- Purpose: keeps a silicone ring in place between two syringe seats. The ring grips each syringe barrel as it is pushed in by hand, and must not be dragged out with it.
- Datum: the floor of a counterbore in the syringe bar, 16 mm wide and 8 mm deep.
- An M4 button screw on the counterbore's axis, with a 7.6 mm head, also holds the bar to its support and clamps with about 3 kN.
- Ring: 7 mm bore, 4 mm cord. It needs room to bulge when squeezed.
- The barrels pass 6.75 mm from the axis, on one side or both, and must touch nothing but the ring.
- Disinfectant and reagent splashes reach it.
- 26 in each instrument, 3,120 a year.

The ring can't sit directly under the screw: 3 kN would crush it. A metal spool takes the clamp load and leaves the ring free.

The core is 7.2 mm, which stretches the 7 mm ring by 3 % so that it stays on during assembly. With a 4.2 mm bore its tapered end still has a section of 20 mm², and 3 kN gives about 150 MPa. The spool is of 316 stainless, which yields at about 205 MPa and so carries this. 303 would carry it too, but doesn't resist the splashes: the sulphur that makes it easy to turn also lets it pit under chlorides, which bleach and many extraction reagents contain. 316 turns more slowly, which costs little on so small a part.

A flange, 12 mm wide and 1 mm thick, closes the front and stops a withdrawn barrel from pulling the ring out. Its rim is 6 mm from the axis, so it clears the barrels by 0.75 mm.

Under the flange are 5 mm for a 4 mm cord, which leaves 1 mm to bulge. The total length of 6 mm sinks nearly all of the screw's head in the counterbore.

At 3,120 a year it is a simple bar-turned part. The plain end is tapered so that the ring slides on.

The part in CadQuery (millimetres):

```python
"""Grip spool, of stainless steel 316: 303 would pit under the splashes."""

import cadquery as cq

SPOOL_D, SPOOL_BORE, SPOOL_L, SPOOL_FLANGE = 7.2, 4.2, 6, (12, 1)  # each ring sits behind the flange of a spool under its screw, with 1 of room to bulge


def turned(*outline):
    """A round piece from its (radius, height) outline."""
    return cq.Workplane("XZ").polyline(outline).close().revolve(360, (0, 0), (0, 1))


bore, core, rim, under = SPOOL_BORE / 2, SPOOL_D / 2, SPOOL_FLANGE[0] / 2, SPOOL_L - SPOOL_FLANGE[1]

result = turned((bore, 0), (core - 0.3, 0), (core, 0.5), (core, under), (rim - 0.3, under), (rim, under + 0.3), (rim, SPOOL_L - 0.3), (rim - 0.3, SPOOL_L), (bore, SPOOL_L))
```
